We need the sacrificial end stop for the two largest axes of a welding arm. If an axis overruns, a cast lug strikes this part, which must absorb up to 390 J and be replaceable on site.

Measure from the mouth of its seat. The seat is a blind reamed hole in cast iron, 22.00 mm across and 34 mm deep. The lug's near edge passes 24 mm above the mouth. A polyurethane bush, 30 mm outside, 21.5 mm inside and 16 mm long, is pushed over the outer end, and its lower edge belongs at 22 mm. Nothing may stand higher than 41 mm. Lug and seat bear 55 kN, so the part has to give way well below that. It may be scrap after one crash. We use 400 a year.

The casting must survive and this part must not, so I want a soft, ductile bar that bends. S355 left unhardened does that; a hardened pin could snap or pass the full blow to the seat.

Above 16 mm the grade's minimum yield strength is 345 MPa, so at 21.96 mm the plastic moment is 21.96³ / 6 × 345 = 609 N m. Struck at 24 mm, the pin yields at 25 kN. Even at 630 MPa, the top of the grade's tensile range, it takes 46 kN, still under 55. Absorbing 390 J takes 390 / 609 = 0.64 rad, about 37°, at minimum yield strength.

The pin is one plain diameter, turned from bar, 72 mm long: 34 in the seat and 38 outside. That carries the whole bush and stays 3 mm inside the height limit. The 0.04 mm clearance leaves room for retaining compound, so a bent pin can still be drawn. A 0.8 mm chamfer at the outer end leads the bush on, and 0.5 mm at the other end enters the seat.

The part in build123d (millimetres):

```python
"""Stop pin."""

from build123d import *

PLAY = 0.04  # off the seat's diameter, for the retaining compound
LEAD = 0.8  # chamfer at the outer end, which leads the bush on
STOP_PIN = 22
STOP_SEAT = 34
STOP_LEVER = 24
STOP_SLEEVE = 16
STOP_OUT = STOP_LEVER + STOP_SLEEVE - 2


def outline(plane, corners):
    """A closed sketch through corners (x, y) or (x, y, radius)."""
    with BuildSketch(plane) as sketch:
        Polygon(*[corner[:2] for corner in corners], align=None)
        for x, y, radius in (corner for corner in corners if len(corner) > 2):
            fillet(sketch.vertices().sort_by_distance((x, y, 0))[0], radius)
    return sketch.sketch


def turned(seat, profile, mode=Mode.ADD):
    """A profile of (radius, height) turned about the seat's normal."""
    revolve(outline(Plane(seat.origin, seat.x_dir, -seat.y_dir), profile), Axis(seat.origin, seat.z_dir), mode=mode)


diameter = STOP_PIN
seat = STOP_SEAT
out = STOP_OUT

r = (diameter - PLAY) / 2
with BuildPart() as pin:
    turned(Plane.XY, [(0, -seat), (r - 0.5, -seat), (r, 0.5 - seat), (r, out - LEAD), (r - LEAD, out), (0, out)])

result = pin.part
```
